The cam wheel that raises a balance's calibration weight turns on a fixed axle. That axle is the part wanted here, 4,000 a year.

It spans a sheet-metal bracket. Measured from the outer face of the left wall, the walls lie at 0 to 1.5 mm and 30.5 to 32 mm. The left hole is 8.00 mm, the right one 6.00 mm. The cam wheel has a 6.00 mm reamed bore and occupies 12.5 to 30.2 mm. Its hub is 10 mm across at the left end. It goes between the walls first, and the axle follows from the left.

The axle must stay put without turning, and keep the wheel from wandering to the left. A roller presses on the cam at 16 mm with 26 N. The lift arms enlarge any play in the bore 3.4 times at the weight, so keep it small. The wheel makes one slow turn per calibration, in a dry interior. Outside the left wall, stay within 7 mm of the axis, because switch terminals are near.

The axle is stepped so that it can enter from one side, and all its diameters are turned in one chucking, which keeps them in line. Stainless 303 cuts cleanly and needs no plating, which would alter the fits.

- **Head**, 9.5 x 1.5 mm: it stops against the left wall and sets the depth.
- **Seat**, 8.04 mm: pressed into the 8.00 mm hole, it keeps the axle from turning or sliding out.
- **Body**, 7.8 mm: it passes freely through that hole. Its shoulder at 12.3 mm holds the wheel with 0.2 mm to spare.
- **Pin**, 5.94 mm: it carries the wheel and runs on through the right wall, ending 0.5 mm beyond it.

The pin has 0.06 mm of play in the bore, which becomes 0.06 x 3.4 = 0.2 mm at the weight.

With the load midway between the walls, the pin bends under 26 x 30.5 / 4 = 198 N mm. Over its 20.6 mm³ that is about 10 MPa, so the bore and the fits decide the diameter, not strength. A 0.4 mm chamfer leads the end into the wheel and the far hole.

The part in FreeCAD (millimetres):

```python
"""Cam axle."""

import FreeCAD as App
import Part
from FreeCAD import Vector

BRACKET_T = 1.5
BRACKET_X = 16
CAM_X = -3.5
AXLE_D, JOURNAL_D, AXLE_HEAD, AXLE_PLAY, AXLE_PRESS = 8, 6, (9.5, 1.5), 0.06, 0.04


def turned(*profile):
    """A piece revolved about z from (radius, z) corners."""
    points = [Vector(r, 0, z) for r, z in profile]
    face = Part.Face(Part.makePolygon(points + points[:1]))
    piece = face.revolve(Vector(0, 0, 0), Vector(0, 0, 1), 360)
    return Part.makeSolid(piece.Shells[0])


AXLE_SEAT, AXLE_SHOULDER, AXLE_L = BRACKET_T + 0.5, BRACKET_X + CAM_X - 0.2, 2 * BRACKET_X + 0.5

(head_d, head_h), seat, body, pin = AXLE_HEAD, (AXLE_D + AXLE_PRESS) / 2, AXLE_D / 2 - 0.1, (JOURNAL_D - AXLE_PLAY) / 2

result = turned((0, -head_h), (head_d / 2, -head_h), (head_d / 2, 0), (seat, 0), (seat, AXLE_SEAT), (body, AXLE_SEAT + 0.5), (body, AXLE_SHOULDER), (pin, AXLE_SHOULDER),
              (pin, AXLE_L - 0.4), (pin - 0.4, AXLE_L), (0, AXLE_L))
Part.show(result)
```
